A cover is wanted for the cables on the outside of a welding robot's lower arm, to keep spatter off them; we build 1,500 robots a year. It sits on a milled aluminium face about 295 x 93 mm. Measured from the middle of that face, an 18 mm cable bundle runs lengthwise along the centre line, in two clips 120 mm either side of the middle that rise 24 mm and reach 26 mm sideways, and it must pass out at both ends. A separate 21 mm welding lead runs lengthwise over the outside, 4 mm off the centre line, and has to be clipped to the cover 80 mm either side of the middle; each clip takes an M6 screw 20.5 mm beside the lead, toward the centre line.

Spatter rules out thin plastic, and the lead's clips need real threads, so the cover is a sand casting in A356 with 4 mm walls and 3° draft, 2° on the six posts for its screws.

It measures 290 x 88 mm, just inside the milled face, and is 42 mm high, which leaves 38 mm inside over clips that rise 24. Each end has a mouth 40 mm wide and 35 high for the cable bundle.

Six M4 screws hold it, in two rows. Their heads sit in wells only 12 mm above the joint, so that 20 mm screws are long enough. A 4 mm wall is too thin for an M6 thread that carries a swinging lead, so two bosses inside the roof thicken it to 11 mm there, almost two diameters of thread. Only the joint face, screw seats, holes and threads are machined.

CAD program (build123d, mm):

```python
"""Arm cover."""

import math
from collections import namedtuple
from build123d import *

STOCK = 3  # what a Facing takes off unless told; this cover's joint face has COVER_STOCK instead
LEAD_IN = 0.6
CLIP_FOOT = 10  # from a cable to the screw of its P-clip
DRILL_POINT = 140
PITCH = {3: 0.5, 4: 0.7, 5: 0.8, 6: 1, 8: 1.25, 10: 1.5, 12: 1.75, 16: 2}
CLEAR = {3: 3.4, 4: 4.5, 5: 5.5, 6: 6.6, 8: 9, 10: 11, 12: 13.5, 16: 18}
WAYS = {"+X": (1, 0, 0), "-X": (-1, 0, 0), "+Y": (0, 1, 0), "-Y": (0, -1, 0), "+Z": (0, 0, 1), "-Z": (0, 0, -1)}


def on(way, x=0, y=0, z=0, turn=0):
    """A frame on a face that looks that way; its z points out of the metal."""
    return Plane((x, y, z), x_dir=WAYS["+Y" if way[1] == "X" else "+X"], z_dir=WAYS[way]).location * Rot(0, 0, turn)


def polar(r, angle, x=0, y=0):
    return x + r * math.cos(math.radians(angle)), y + r * math.sin(math.radians(angle))


def spots(at, points):
    return [at * Pos(x, y) for x, y in points]


def arcs_of(circles):
    """Each circle with the angle at which the band meets it and the angle through which it lies on it."""
    normals = [math.degrees(math.atan2(b[1] - a[1], b[0] - a[0]) - math.acos((a[2] - b[2]) / math.dist(a[:2], b[:2])))
               for a, b in zip(circles, circles[1:] + circles[:1])]
    return [(x, y, r, normals[k - 1], (normals[k] - normals[k - 1]) % (360 if r >= 0 else -360)) for k, (x, y, r) in enumerate(circles)]


def outline(circles):
    arcs = [[polar(r, start + sweep * t, x, y) for t in (0, 0.5, 1)] for x, y, r, start, sweep in arcs_of(circles)]
    with BuildSketch() as sketch:
        with BuildLine():
            for arc, following in zip(arcs, arcs[1:] + arcs[:1]):
                if arc[0] != arc[2]:
                    ThreePointArc(*arc)
                Line(arc[2], following[0])
        make_face()
    return sketch.sketch.face()


def corners(*points):
    """The circles of a polygon with rounded corners (x, y, radius)."""
    if sum(a[0] * b[1] - a[1] * b[0] for a, b in zip(points, points[1:] + points[:1])) < 0:
        points = points[::-1]
    circles = []
    for before, (x, y, *r), after in zip(points[-1:] + points[:-1], points, points[1:] + points[:1]):
        a, b = (Vector(x, y) - Vector(*before[:2])).normalized(), (Vector(*after[:2]) - Vector(x, y)).normalized()
        radius = math.copysign(r[0], a.cross(b).Z) if r else 0
        centre = Vector(x, y) + Vector(-a.Y - b.Y, a.X + b.X) * (radius / (1 + a.dot(b)))
        circles.append((centre.X, centre.Y, radius))
    return circles


def oblong(x0, x1, y0, y1, r=0):
    return [(x0 + r, y0 + r, r), (x1 - r, y0 + r, r), (x1 - r, y1 - r, r), (x0 + r, y1 - r, r)]


def centred(w, h, r=0, x=0, y=0):
    return oblong(x - w / 2, x + w / 2, y - h / 2, y + h / 2, r)


def inset(circles, by):
    return [(x, y, r - by) for x, y, r in circles]


def slab(circles, z0, z1, draft=0, top=0, bottom=0):
    """An outline extruded from z0 to z1, with draft and with edge radii at its top and bottom."""
    with BuildPart() as body:
        if draft:
            loft([Pos(0, 0, z0) * outline(circles), Pos(0, 0, z1) * outline(inset(circles, (z1 - z0) * math.tan(math.radians(draft))))], ruled=True)
        else:
            extrude(Pos(0, 0, z0) * outline(circles), amount=z1 - z0, dir=(0, 0, 1))
        for radius, end in ((top, -1), (bottom, 0)):
            if radius:
                fillet(body.faces().sort_by(Axis.Z)[end].edges(), radius)
    return body.part


def turned(*profile):
    """A half section (radius, z, corner radius) revolved about z."""
    with BuildPart() as body:
        revolve(Plane.XZ * outline(corners(*profile)), axis=Axis.Z)
    return body.part


def boss(d, z0, z1, draft=3):
    """A cast boss, d across at its top."""
    return turned((0, z0), (d / 2 + abs(z1 - z0) * math.tan(math.radians(draft)), z0), (d / 2, z1), (0, z1))


Facing = namedtuple("Facing", "name at w h stock", defaults=[STOCK])  # at: the middle of the finished face
Pocket = namedtuple("Pocket", "name at circles depth")  # at and places: the mouth
Bored = namedtuple("Bored", "name places d depth core fit", defaults=[0, False])  # core: the hole that is there; a fit has a lead-in
LeadIn = namedtuple("LeadIn", "name places d depth")  # at the mouth of a seat that is reamed, or finished from its far side
Drilled = namedtuple("Drilled", "name places d depth ream", defaults=[False])
Tapped = namedtuple("Tapped", "name places d depth pitch", defaults=[None])


def tap_drill(hole):
    """Pitch, drill size and drilled depth of a tapped hole."""
    pitch = hole.pitch or PITCH[hole.d]
    return pitch, round(hole.d - pitch + 0.01, 1), hole.depth + 2.5 * pitch


def plain_drill(hole):
    """Drill size and drilled depth of a plain or reamed hole."""
    return hole.d - hole.ream * (0.25 if hole.d > 13 else 0.2), hole.depth + hole.ream


def drill_tip(d):
    return d / 2 / math.tan(math.radians(DRILL_POINT / 2))


def machine(features):
    """Cuts the features from the part that is being built."""
    for cut in features:
        if isinstance(cut, Facing):
            tools = [cut.at * slab(centred(cut.w, cut.h), 0, cut.stock + 1)]
        elif isinstance(cut, Pocket):
            tools = [cut.at * slab(cut.circles, -cut.depth, 0.5)]
        else:
            r = cut.d / 2
            if isinstance(cut, Tapped):
                _, core, deep = tap_drill(cut)
                side = [(0, -deep - drill_tip(core)), (core / 2, -deep), (core / 2, -cut.depth), (r, -cut.depth), (r, 0.5)]
            elif isinstance(cut, Drilled):
                core, deep = plain_drill(cut)
                side = [(0, -deep - drill_tip(core)), (core / 2, -deep), *([(core / 2, -cut.depth), (r, -cut.depth)] if cut.ream else []), (r, 0.5)]
            elif isinstance(cut, LeadIn):
                side = [(0, -LEAD_IN - 1), (r - 1, -LEAD_IN - 1), (r + LEAD_IN + 0.5, 0.5)]
            else:
                side = [(0, -cut.depth), (r, -cut.depth), *([(r, -LEAD_IN), (r + LEAD_IN + 0.5, 0.5)] if cut.fit else [(r, 0.5)])]
            tool = turned(*side, (0, 0.5))
            tools = [at * tool for at in cut.places]
        add(tools, mode=Mode.SUBTRACT, clean=False)


def clip_screw(at, d):
    """Where the screw of a P-clip meets the face under it; the cable runs along y through the origin of at."""
    return at * Pos(d / 2 + CLIP_FOOT, 0, -d / 2 - 3)


WELD_CABLE = 21
Cover = namedtuple("Cover", "circles height edge screws seat mouths", defaults=[()])
COVER_WALL, COVER_STOCK = 4, 2


def cover_skin(cover):
    return slab(cover.circles, -COVER_STOCK, cover.height, draft=3, top=cover.edge)


def cover_mouth(width, height):
    return corners((-width / 2 - 2, -8), (width / 2 + 2, -8), (width / 2, height, 12), (-width / 2, height, 12))


def cover_casting(cover):
    with BuildPart() as room:
        add(slab(inset(cover.circles, COVER_WALL - 0.1), -COVER_STOCK - 2, cover.height - COVER_WALL, draft=3, top=cover.edge - COVER_WALL))
        add([at * boss(12, cover.height, -COVER_STOCK - 3, 2) for at in spots(Pos(), cover.screws)], mode=Mode.SUBTRACT)
    with BuildPart() as shell:
        add(cover_skin(cover))
        add(room.part, mode=Mode.SUBTRACT)
        for at, width, height in cover.mouths:
            add(at * slab(cover_mouth(width, height), -16, 16), mode=Mode.SUBTRACT)
    return shell.part


def cover_cuts(cover):
    return [Bored("screw seats", spots(Pos(0, 0, cover.height), cover.screws), 8, cover.height - cover.seat),
            Drilled("screw holes", spots(Pos(0, 0, cover.seat), cover.screws), CLEAR[4], cover.seat + 1)]


ARM_COVER = Cover(centred(290, 88, 24), 42, 14, [(x, y) for x in (-105, 0, 105) for y in (-36, 36)], 12,
                  [(on("+X", x), 40, 35) for x in (-142, 142)])
ARM_WELD_CLIPS = [on("+Z", x, -4, ARM_COVER.height + WELD_CABLE / 2 + 3, turn=90) for x in (-80, 80)]  # on the cover
ARM_COVER_CUTS = [Tapped("clip screws", [clip_screw(at, WELD_CABLE) for at in ARM_WELD_CLIPS], 6, 14)]


def arm_cover_casting():
    with BuildPart() as cover:
        add(cover_casting(ARM_COVER))
        add([clip_screw(at, WELD_CABLE) * boss(14, -2, -11) for at in ARM_WELD_CLIPS])
    return cover.part


casting = arm_cover_casting()
cover = ARM_COVER
more = ARM_COVER_CUTS

with BuildPart() as shell:
    add(casting)
    split(bisect_by=Plane.XY)  # the joint face is milled
    machine([*cover_cuts(cover), *more])

result = shell.part
```
